Water enters a pool cleaner's filter basket from below through two upright chimneys, at 160 l/min each, and a valve on each must let it in and keep the debris from falling out when the basket is lifted. A chimney's mouth is 31 mm long and 75 mm wide, with a flat rim 2.2 mm wide. Measured from the mouth's rear edge, a clamping bar runs across from 30 to 39 mm and leaves 1.6 mm; two bosses 6.1 mm across stand under it at 34.5 mm, 24 mm to either side of the middle. A full basket presses back with about 2 kPa. The valve should need well under 1 kPa to open, in chlorinated water with grit. 60,000 a year.

A plain hinged sheet is hard to clog and needs no pin. Silicone stays supple in chlorinated water, and a steel-rule die cuts the shape from sheet.

The flap measures 46 x 82 mm. It laps about 4 mm past the mouth at the rear and sides, so it covers the whole rim. Two 6.4 mm holes fit over the bosses, and the bar squeezes its front edge by a fifth. The other 34 mm swing up.

Thickness is the compromise. At 2 mm a flow pressure of 0.4 kPa should lift it fully, by bending alone. Shut, a strip across the 31 mm mouth carries 2 kPa with 6 x 0.002 x 31² / 8 / 2² = 0.4 MPa, which is harmless. Sag is the real limit, because the edge must not slip through the mouth. At 1 mm it would sag eight times as far in bending. The hardness of the silicone is to be settled by test.

The part in CadQuery (millimetres):

```python
"""Inlet flap. Lets water in and keeps the debris from falling out: it should open at 0.4 kPa, and bear 2 kPa the other way.

x points forward, and the mouth's rear edge lies at x = -44.3; y = 0 is the mouth's middle, and the flap's underside is z = 0.
INLET is the throat below the chimney, 2.3 smaller all round than the mouth.
"""

import cadquery as cq

INLET = ((-42, -16), (7, 77))
FLAP_T = 2
FLAP_SCREW_X = -9.8
FLAP_SCREWS = (-66, -18, 18, 66)

FLAP_Y = sum(INLET[1]) / 2
FLAP_X = (INLET[0][0] - 6.5, FLAP_SCREW_X + 7.5)
FLAP_WIDTH = INLET[1][1] - INLET[1][0] + 12
FLAP_HOLES = [(FLAP_SCREW_X, y - FLAP_Y) for y in FLAP_SCREWS[2:]]
FLAP_HOLE_D = 6.4

flap = (
    cq.Workplane("XY")
    .center(sum(FLAP_X) / 2, 0)
    .rect(FLAP_X[1] - FLAP_X[0], FLAP_WIDTH)
    .extrude(FLAP_T)
    .edges("|Z")
    .fillet(3)
    .faces(">Z")
    .workplane(origin=(0, 0, 0))
    .pushPoints(FLAP_HOLES)
    .hole(FLAP_HOLE_D)
)

result = flap
```
